Where two links of a snake robot meet, a ladder rung could drop into the gap. This part fills that gap on one side of the joint, and must let the joint swing ±90°.

Origin on the joint axis (z), x toward the tail, y outward.
- It stands on a bracket's edge at y = 13, x 29 to 31, which has 3 mm square tabs, 2 mm thick, at z ±11.5.
- The link ahead ends in a ball of 28 mm radius. It has 3 mm slots at z ±2.65, ±7.95 and ±13.25; the outer edges of the outer two on each side are cut back to a flat 0.8 mm wide, which makes room for round tooth roots. At full swing its servo's flank comes 14.25 mm from the axis.
- The tube behind starts at x = 31: outside radius 28, inside 26, with bosses beyond y = 20.5. On one side of the joint a circuit board's edge lies in it at x = 33, y 17 to 18.
- Arm covers fill x < 21 beyond z ±21.
- A rung may press on it with 110 N.

Make 144 a year.

Both links want the same corner on the inside of a bend, so this one takes only the layers that the other leaves open. Six teeth, 2.3 mm wide, run in the 3 mm slots with 0.35 mm on each flank. They lie outside a 28.8 mm ball, 0.8 mm clear of the other link, and start at x = 17, so at 90° they pass the servo's flank.

Tips narrow to 1.2 mm, which lets a tooth find its slot from 0.9 mm off centre. Roots are rounded by 1.1 mm, and the outer front corner by 6 mm so that a rung rides up it.

It is printed in ABS, solid, standing on its foot, so the layers run along the teeth. Under 110 N I expect just under 40 MPa at a root, close to what printed ABS bears, so that needs a test.

Pockets fit the bracket's tabs, and a heel reaches into the tube's mouth under the bosses. No screw is needed.

CAD program (CadQuery, mm):

```python
"""Comb. A row of teeth, with the origin on the joint's axis (z), x toward the tail and y outward: it stands on the bracket's edge, and rides over the ball end of the link ahead."""

import cadquery as cq

BODY_R = 28
WALL = 2
GAP = 0.8  # between the shells of two links
SLIP = 0.3  # between a printed face and what it goes over
SNUG = 0.2  # the same, where it leans on it under load
SHEET = 2
ARM_W = 26
BASE_X = 29
TAB = 3
TAB_Z = 11.5
SLOT, TOOTH, TEETH = 3, 2.3, 6
COMB_Z = [(i - (TEETH - 1) / 2) * (SLOT + TOOTH) for i in range(TEETH)]
TOOTH_TIP, TOOTH_ROUND, TOOTH_ROOT = 17, 6, 1.1  # the tips clear the servo at full swing
TOOTH_POINT, TOOTH_TAPER = 1.2, 2.5  # a tip finds its slot from 0.9 to either side, and the comb shifts on its tabs
COLLAR_X = BASE_X + SHEET  # where a link's tube begins
HEEL_X = 32.8  # the comb's heel lies in the tube's mouth, under the seam bosses
SWEEP_R = BODY_R + GAP
EAR_END = 21
EAR_GAP = 0.5
SEAM_BOSS_Z = 20.5
FAR = 4 * BODY_R  # longer than any piece of the robot, for cuts that go right through
SIDES = (1, -1)

# what the other link's tube sweeps, less the teeth
flank = [(TOOTH_POINT / 2, 0), (TOOTH / 2, TOOTH_TAPER), (TOOTH / 2, FAR)]
tooth = [*flank, *[(-z, x) for z, x in reversed(flank)], flank[0]]
swept = (
    cq.Sketch()
    .circle(SWEEP_R)
    .push([(z, TOOTH_TIP) for z in COMB_Z])
    .polygon(tooth, mode="s")
    .reset()
    .vertices(cq.selectors.BoxSelector((-FAR, TOOTH_TIP + 2 * TOOTH_TAPER, -1), (FAR, FAR, 1)))
    .fillet(TOOTH_ROOT)
    .reset()
)

comb = (
    cq.Workplane("XY")
    .moveTo(TOOTH_TIP, 0)
    .lineTo(TOOTH_TIP, BODY_R - TOOTH_ROUND)
    .tangentArcPoint((TOOTH_ROUND, TOOTH_ROUND))
    .lineTo(COLLAR_X - SNUG, BODY_R)
    .lineTo(COLLAR_X - SNUG, 0)
    .close()
    .revolve(360, (0, 0, 0), (1, 0, 0))
)
outward = cq.Workplane("XY").box(FAR, FAR, FAR, centered=(True, False, True)).translate((0, ARM_W / 2, 0))
comb = comb.intersect(outward).cut(cq.Workplane("XY").sphere(SWEEP_R))
comb = comb.cut(cq.Workplane("ZX").placeSketch(swept).extrude(BODY_R + 1))

# room for the arm covers
room = (
    cq.Workplane("XY")
    .box(FAR, FAR, BODY_R, centered=(False, True, False))
    .translate((EAR_END + EAR_GAP - FAR, 0, COMB_Z[-1] + TOOTH))
)
comb = comb.cut(room).cut(room.mirror("XY"))

# heel
heel = (
    cq.Workplane("YZ", origin=(BASE_X, 0, 0))
    .circle(BODY_R - WALL - SNUG)
    .extrude(HEEL_X - BASE_X)
    .intersect(
        cq.Workplane("XY")
        .box(FAR, SEAM_BOSS_Z - SNUG - ARM_W / 2, FAR, centered=(True, False, True))
        .translate((0, ARM_W / 2, 0))
    )
)
comb = comb.union(heel)

# pockets for the bracket's tabs
pockets = (
    cq.Workplane("ZX", origin=(0, ARM_W / 2, 0))
    .pushPoints([(s * TAB_Z, BASE_X + SHEET / 2) for s in SIDES])
    .rect(TAB + 2 * SNUG, SHEET + SLIP)
    .extrude(TAB + SLIP)
)
comb = comb.cut(pockets)

result = comb
```
